- Job: hold one end of the strap that keeps two battery packs in the top of a drone's tank.
- Datum: midway between two M4 threaded inserts in the tank's flat top; y along the line between them, x outward.
- Inserts: at y = ±28. The tank's moulding lets them stray by up to 1.4 mm from each other.
- Flat ground: x = -10 to +8.
- Strap: 38 mm wide, 1.5 mm thick. It arrives along x from the packs, passes beneath this part and returns over it.
- Load: 220 N of strap pull toward the packs, rising at 15° on average. This corresponds to packs thrown upward at three times their weight.
- The strap is tightened at every battery change, and must not be cut.
- Pesticide, sun; 600 a year.

The anchor is a short bridge with the strap under its middle. I mill it from 6061-T6 flat bar, as a round-ended bar of 68 x 10 x 6 mm that fits the flat.

A groove in the underside, 38.4 mm wide and 2 mm high, passes the strap with 0.5 mm to spare in height and keeps it from wandering sideways. Above it 4 mm of metal remains. The pull is mostly level, so the bar's 10 mm width resists it. With 220 N spread over the strap's width and 56 mm between screws, level and upward bending add up to about 50 MPa.

The screw holes are slots, 6 x 4.5 mm, long in the direction of y. Together they take 2 mm of error in the inserts' spacing, against the 1.4 mm expected. The upper edge has a 0.8 mm chamfer where the strap turns over it; the groove's edges are drawn sharp, and must be rounded by hand.

The part in CadQuery (millimetres):

```python
"""Strap anchor."""

import cadquery as cq

CLEAR = {3: 3.4, 4: 4.5, 5: 5.5}
STRAP_W = 38
STRAP_T = 1.5
ANCHOR_SCREW = 28
ANCHOR_SIZE = (10, 68, 6)
ANCHOR_HOLE = (6, CLEAR[4])
ON = (True, True, False)
ANCHOR_SLOT = (STRAP_W + 0.4, STRAP_T + 0.5)

screw_slots = (
    cq.Workplane("XY")
    .pushPoints([(0, ANCHOR_SCREW), (0, -ANCHOR_SCREW)])
    .slot2D(*ANCHOR_HOLE, angle=90)
    .extrude(ANCHOR_SIZE[2])
)

anchor = (
    cq.Workplane("XY")
    .slot2D(ANCHOR_SIZE[1], ANCHOR_SIZE[0], angle=90)
    .extrude(ANCHOR_SIZE[2])
    .faces(">Z")
    .edges()
    .chamfer(0.8)
    .cut(cq.Workplane("XY").box(20, *ANCHOR_SLOT, centered=ON))
    .cut(screw_slots)
)

result = anchor
```
